We need the cap for the only button on a window cleaning robot. It sits in an 18.9 mm round hole in the deck, whose faces are at z 60 and z 62 above the pane. Beneath it a circuit board, 38 × 20 mm, has its top at z 51 and hangs on two 4.6 mm bosses 15 mm to either side. A push switch in the middle of the board has a 5.8 mm square body up to z 56.5 and a 3 × 2 mm key that ends at z 61 when free. The key closes the contact after 1 mm, bottoms after 2 mm and needs 4 N. A user may lean on the cap with a whole thumb, and that force must not reach the switch. It must not rattle or fall out. Spray reaches it. Yearly need: 50,000.

Two stops decide this part: one upwards, so that it can't fall out, and one downwards, so that a thumb can't crush the switch.

The cap is 18.4 mm across, 0.25 mm clear all round, and stands 1.2 mm above the deck. A flange 1.2 mm thick and 1.4 mm wide catches under the deck. Below it a skirt runs down to 1.2 mm above the board. When pressed home the skirt lands on the board and takes the force.

A central stem goes 2 mm over the switch's key. Its socket is 3.1 × 2.1 mm, 0.05 mm clear all round, so the cap slips on fully, and the switch's spring and the flange keep it there. A press fit, 0.06 mm tight, couldn't get there: pushing it on would take tens of newtons, which drive the key to its end at z 59, and the skirt would land on the board with the socket's end still at z 59.5. Only 1.5 mm of the key would then be in the stem. In the deck the key would rest 0.8 mm down, close after 0.2 mm and bottom just as the skirt lands, so a thumb could reach the switch.

With the slip fit the cap at rest holds the key 0.3 mm down, so nothing rattles. The contact closes after 0.7 mm of travel, and the skirt stops the cap at 1.2 mm. The key is then 1.5 mm down, midway between closing and bottoming.

ABS, moulded: skirt, stem and flange come out of one straight-pull tool, gated on the hidden flange.

The cap doesn't seal against spray. Water can creep through the 0.25 mm gap and past the flange, which leaves the deck by 1.2 mm at each press, and so reach the board. The skirt shields the switch from drops, but not the board, so the board's designer is asked for a coat of lacquer, 0.05 mm thick, on both faces, solder joints included, before the cap goes on. The switch is masked meanwhile, as lacquer that runs in beside its key would jam it or coat its contacts.

The model, in build123d:

```python
"""Button."""

from build123d import *

WALL = 2
DECK = 62
BUTTON_D = 18.4
KEY_PLAY = 0.1  # a press fit would drive the sprung key to its end before the stem is on
BUTTON_BOARD_TOP = 51
SWITCH_H = 10
SWITCH_KEY = (3, 2)
KEY_SOCKET = 2
SWITCH_PRELOAD, BUTTON_TRAVEL = 0.3, 1.2  # the switch closes at 1, so the button stops midway between that and its end


def outline(corners, plane=Plane.XZ):
    """A closed outline; a corner's third number rounds it."""
    with BuildSketch() as sketch:
        with BuildLine():
            Polyline(*[corner[:2] for corner in corners], close=True)
        make_face()
        for x, y, *rounding in corners:
            if rounding:
                fillet(sketch.vertices().sort_by_distance((x, y, 0))[0], rounding[0])
    return plane * sketch.sketch


r, under, top, key = BUTTON_D / 2, DECK - WALL, DECK + 1.2, BUTTON_BOARD_TOP + SWITCH_H - SWITCH_PRELOAD
with BuildPart() as button:
    # The flange stops on the deck; the skirt stops on the board once the switch has closed
    revolve(outline([
        (0, top), (r - 0.05, top, 0.8), (r, under), (r + 1.4, under), (r + 1.4, under - 1.2), (r, under - 1.2),
        (r - 0.1, BUTTON_BOARD_TOP + BUTTON_TRAVEL), (r - 1.2, BUTTON_BOARD_TOP + BUTTON_TRAVEL), (r - 1.4, top - 1.5, 0.5),
        (2.7, top - 1.5), (2.6, key - KEY_SOCKET), (0, key - KEY_SOCKET)]), Axis.Z)
    with BuildSketch(Plane.XY.offset(key)):  # the stem slips over the switch's key
        Rectangle(*[side + KEY_PLAY for side in SWITCH_KEY])
    extrude(amount=-KEY_SOCKET, mode=Mode.SUBTRACT)

result = button.part
```
